Where coils of two different phases share a slot in our motor's stator, we want solid insulation between them, beyond the wire's own enamel. The motor runs from a 200 V class amplifier.

The slot runs along the motor for 50 mm. Radially, the space is free from 25.9 to 34.9 mm from the axis. The wires of the two coils come as near as 0.7 mm. The inner flanges of their plastic bobbins come nearer still, to 0.35 mm, about 26.1 mm from the axis. Each bobbin has 0.1 mm of play to either side on its tooth. At each end the coils stand 5 mm past the slot, and their outer corners turn away from each other on a 5 mm radius that begins at the slot's end.

The piece is slid in from one end after winding, and resin is then moulded round everything. The winding runs at an estimated 121 C. Six slots a motor need one, so 300,000 a year.

A flat strip of polyester film does this job, cut on a steel-rule die. It should be bought as a class F laminate with fleece faces, since plain film has little margin above 121 C and resin grips fleece better.

At 0.25 mm thick it leaves 0.45 mm of the gap between the wires, enough to let resin in. Between the bobbins' flanges it leaves only 0.1 mm. Where two bobbins lean together, their gap is less than the strip's thickness, and the strip has to push them back as it goes in; their play allows that. It is 8.9 mm wide and fills the free height of the slot with 0.1 mm to spare.

The length is 55 mm, 2.5 mm past the slot at each end. By then each coil's corner has turned about 0.7 mm away, so the gap has grown to some 2 mm, which the resin fills. Corners of 1 mm radius keep the strip from catching as it goes in.

CAD program (CadQuery, mm):

```python
"""Phase separator, laid flat with its middle at x = y = 0: x runs along the motor, y outward from its axis. SEPARATOR_IN and SEPARATOR_OUT are distances from that axis."""

import cadquery as cq

BORE_D = 48
BRIDGE = 0.5
BRIDGE_W = 1.5
BRIDGE_FLAT, SLOT_RESIN = BORE_D / 2 + BRIDGE, (1.4, BRIDGE_W)
SEPARATOR_T, SEPARATOR_L, SEPARATOR_OUT, SEPARATOR_R = 0.25, 55, 34.8, 1  # in the six slots where two phases meet
SEPARATOR_IN = BRIDGE_FLAT + SLOT_RESIN[0]

result = (
    cq.Workplane("XY")
    .rect(SEPARATOR_L, SEPARATOR_OUT - SEPARATOR_IN)
    .extrude(SEPARATOR_T)
    .edges("|Z")
    .fillet(SEPARATOR_R)
)
```
